Background: a floor robot's brush roller runs under a sheet hood. This plate closes the hood's right end and carries the roller's bearing and its motor. Datum: roller axis at the plate's inner face; x aft, z up.

- Hood: 2 mm sheet ending on the inner face. Its front is at x = −56, its top at z = 60, with a 25 mm bevel between; the rear hatch ends at x = 56. The hood's lower edge is at z = −22, the floor at z = −50.
- Bearing housing, outside: 34 mm spigot, four M4 screws on a 45 mm circle.
- Motor, inside: 57 mm diameter, 0.94 kg, axis at z = 106.9, 25 mm pilot, four M4 screws on a 38 mm circle. It needs 1 mm of travel each way.
- T5 belt outside, 16 teeth on the motor and 30 on the roller; about 60 N peak pull. Motor screws must be reachable past it.
- Belt guard: M4 at (±36, 40). Its cover: M4 at (34, 0) and (29, 85).
- Skirt, inside: M4 at x = −40, 0, 40, z = −24.
- Dusty; 300 a year.

Bearing and motor share one flat plate, so the belt's centre distance comes from a single cut. With about 60 N of belt pull the load is light. I choose 4 mm S235: it welds to the hood and gives an M4 thread more than five turns, so no nuts are needed on the outside.

The outline follows the hood but stands 3 mm ahead of it and 4 mm above, which leaves a ledge for the weld. Above that it narrows to a crown as wide as the motor.

The motor's pilot and screw holes are upright slots that let it slide 1 mm either way to set the belt. I turn the screw pattern 15° off the diagonal. On the diagonal the lower screws would sit 13.4 mm from the centreline, right behind the belt; turned, they lie at 9.5 and 16.5 mm, and a key passes inside and outside the strands.

The bearing hole has 0.2 mm play on its spigot.

The model, in FreeCAD:

```python
"""Drive plate.

The origin is the robot's, on the floor: the roller axis is at x = 72, z = 50, and the plate's inner face at y = 152.
"""

import math

import FreeCAD as App
import Part
from FreeCAD import Vector

SIDES = (-1, 1)  # left, right
RIGHT = Vector(0, 1, 0)
CLEAR = {3: 3.4, 4: 4.5, 5: 5.5, 6: 6.6, 8: 9, 10: 11}  # ISO 273 clearance holes

BELT_C = 106.92  # distance between the pulleys' axes
ROLLER_X = 72
ROLLER_R = 50
HOOD_HALF = 152
HOOD_FRONT = 16
HOOD_REAR = 128
HOOD_LOW = 28
HOOD_TOP = 110
HOOD_BEVEL = 25
END_T = 4
HOUSING_PILOT = 34
HOUSING_PCD = 45
MOTOR_D = 57
MOTOR_PILOT = 25
MOTOR_PCD = 38
MOTOR_Z = ROLLER_R + BELT_C


def place(x, z):
    """A point on the plate's inner face."""
    return Vector(x, HOOD_HALF, z)


def around(centre, pcd, start):
    """Four places on a pitch circle, the first at the start angle from +x toward -z."""
    angles = [math.radians(start + 90 * k) for k in range(4)]
    return [centre + Vector(pcd / 2 * math.cos(a), 0, -pcd / 2 * math.sin(a)) for a in angles]


MOTOR_AXIS = place(ROLLER_X, MOTOR_Z)
HOUSING = place(ROLLER_X, ROLLER_R)
HOUSING_SCREWS = around(HOUSING, HOUSING_PCD, 45)
MOTOR_HOLES = around(MOTOR_AXIS, MOTOR_PCD, 60)  # a key passes the belt
GUARD_SCREWS = [place(ROLLER_X + s * 36, 90) for s in SIDES]
BELT_COVER_SCREWS = [place(x, z) for x, z in ((106, ROLLER_R), (101, 135))]  # both aft of the robot's drive wheel, which stands outside the guard
SIDE_SCREW_Z = 26
SIDE_SCREWS = [place(ROLLER_X + x, SIDE_SCREW_Z) for x in (-40, 0, 40)]


def holes(places, d):
    """A hole through the plate at each place."""
    return [Part.makeCylinder(d / 2, END_T + 2, p - RIGHT, RIGHT) for p in places]


def slot(p, length, d):
    """An upright slot through the plate; length: between the centres of its ends."""
    r, h = d / 2, length / 2
    a, b = p + Vector(-r, 0, -h), p + Vector(-r, 0, h)
    c, e = p + Vector(r, 0, h), p + Vector(r, 0, -h)
    wire = Part.Wire([
        Part.LineSegment(a, b).toShape(),
        Part.Arc(b, p + Vector(0, 0, h + r), c).toShape(),
        Part.LineSegment(c, e).toShape(),
        Part.Arc(e, p + Vector(0, 0, -h - r), a).toShape(),
    ])
    return Part.Face(wire).extrude(RIGHT * END_T)


def end_outline():
    """The corners of the hood's end, with the crown that carries the motor."""
    front, top = HOOD_FRONT - 3, HOOD_TOP + 4
    crown = [(ROLLER_X + s * MOTOR_D / 2, MOTOR_Z + MOTOR_D / 2) for s in (1, -1)]
    corners = [(front, HOOD_LOW - 8), (HOOD_REAR, HOOD_LOW - 8), (HOOD_REAR, top), *crown,
               (front + HOOD_BEVEL + 1, top), (front, top - HOOD_BEVEL - 1)]
    return [place(x, z) for x, z in corners]


def corner_edges(shape, low, high):
    """The edges across the plate's thickness between two heights."""
    return [e for e in shape.Edges
            if e.BoundBox.YLength > END_T / 2 and low < e.CenterOfMass.z < high]


outline = end_outline()
plate = Part.Face(Part.makePolygon(outline + outline[:1])).extrude(RIGHT * END_T)
plate = plate.makeFillet(4, corner_edges(plate, 0, MOTOR_Z))
crown_z = MOTOR_Z + MOTOR_D / 2
plate = plate.makeFillet(20, corner_edges(plate, crown_z - 1, crown_z + 1))

cuts = holes([HOUSING], HOUSING_PILOT + 0.2)
cuts += holes(HOUSING_SCREWS + SIDE_SCREWS, 4)
# the motor slides up to tighten the belt
cuts.append(slot(MOTOR_AXIS, 2, MOTOR_PILOT + 0.4))
cuts += [slot(p, 2, CLEAR[4]) for p in MOTOR_HOLES]
cuts += holes(GUARD_SCREWS + BELT_COVER_SCREWS, 4)

result = plate.cut(cuts)
Part.show(result)
```
